A robot's computer sits in an upright finned case, and a pan and tilt camera head stands on top. This part closes the case and carries the head. Positions are from the case's centre, across by along.

- Case: 66 x 160 mm outside, with vertical cooling gaps 6 mm deep on all four sides, open at the top. Its inner room is 44 x 122 mm.
- Four long M4 screws run down through the case at (±19, ±66), and hold the whole stack.
- Camera head: 0.85 kg, base 52 x 70 mm, tilt axis 40 mm above this part. Its four M3 screws at (±21, ±29) reach 3 mm below the base.
- The head's cable, with a small 6-way plug, must pass at (0, 24), under the base.
- Jolts of 10 g; IP65, with sealant on both faces. All screws are set in medium threadlocker, which also seals tapped through holes.
- Quantity: 100 a year.

Air has to rise through the gaps between the fins, so the lid must not cover them. It stops at their roots: 54 x 148 mm. That still laps the inner room by 5 mm at the sides and 13 mm at the ends, enough for a bead of sealant.

A flat 4 mm plate of 6061, laser cut, does the rest. The head's M3 screws reach 3 mm into it, six turns of thread, and stop short of the underside. At 10 g the head pulls with 83 N at 40 mm. Over screws 42 mm apart that is about 40 N on each, so the short thread is enough.

The four M4 screws pass through 4.5 mm holes. A 16 mm hole at (0, 24) lets the plug through, and its far edge, at 32 mm, stays under the base, which ends at 35 mm. The corners are rounded to 4 mm.

The model, in build123d:

```python
"""Computer lid."""

from build123d import *

def grid(us, vs):
    return [(u, v) for u in us for v in vs]


def about(middle, half):
    return middle - half, middle + half


CLEAR = {2: 2.4, 2.5: 2.9, 3: 3.4, 4: 4.5, 5: 5.5, 6: 6.6, 8: 9, 10: 11}  # ISO 273
COMPUTER = (66, 160, 80)
FIN_DEPTH = 6
COMPUTER_SCREWS = grid((-19, 19), (-66, 66))
HEAD_WAY = (0, 24)
HEAD_SCREWS = grid((-21, 21), (-29, 29))
ADD = Mode.ADD
CUT = Mode.SUBTRACT
CENTRE = [(0, 0)]


def rect(us, vs, radius=0):
    """A rectangle between two pairs of limits."""
    with BuildSketch() as sketch:
        with Locations((sum(us) / 2, sum(vs) / 2)):
            Rectangle(abs(us[1] - us[0]), abs(vs[1] - vs[0]))
        if radius:
            fillet(sketch.vertices(), radius)
    return sketch.sketch


def discs(diameter, centres=CENTRE):
    with BuildSketch() as sketch:
        with Locations(*centres):
            Circle(diameter / 2)
    return sketch.sketch


def pad(axis, sketch, start, end, mode=ADD):
    """Extrudes a sketch from start to end along X (sketch in y, z), Y (x, z) or Z (x, y)."""
    plane = {"X": Plane.YZ.offset(start), "Y": Plane.XZ.offset(-start), "Z": Plane.XY.offset(start)}[axis]
    extrude(plane * sketch, amount=end - start, dir=getattr(Axis, axis).direction, mode=mode)


def holes(axis, diameter, centres, start, end):
    pad(axis, discs(diameter, centres), start, end, CUT)


def plate(size, radius=0, middle=(0, 0)):
    return rect(about(middle[0], size[0] / 2), about(middle[1], size[1] / 2), radius)


with BuildPart() as part:
    pad("Z", plate((COMPUTER[0] - 2 * FIN_DEPTH, COMPUTER[1] - 2 * FIN_DEPTH), 4), 0, 4)
    holes("Z", CLEAR[4], COMPUTER_SCREWS, 0, 4)
    holes("Z", 3, HEAD_SCREWS, 0, 4)
    holes("Z", 16, [HEAD_WAY], 0, 4)

result = part.part
```
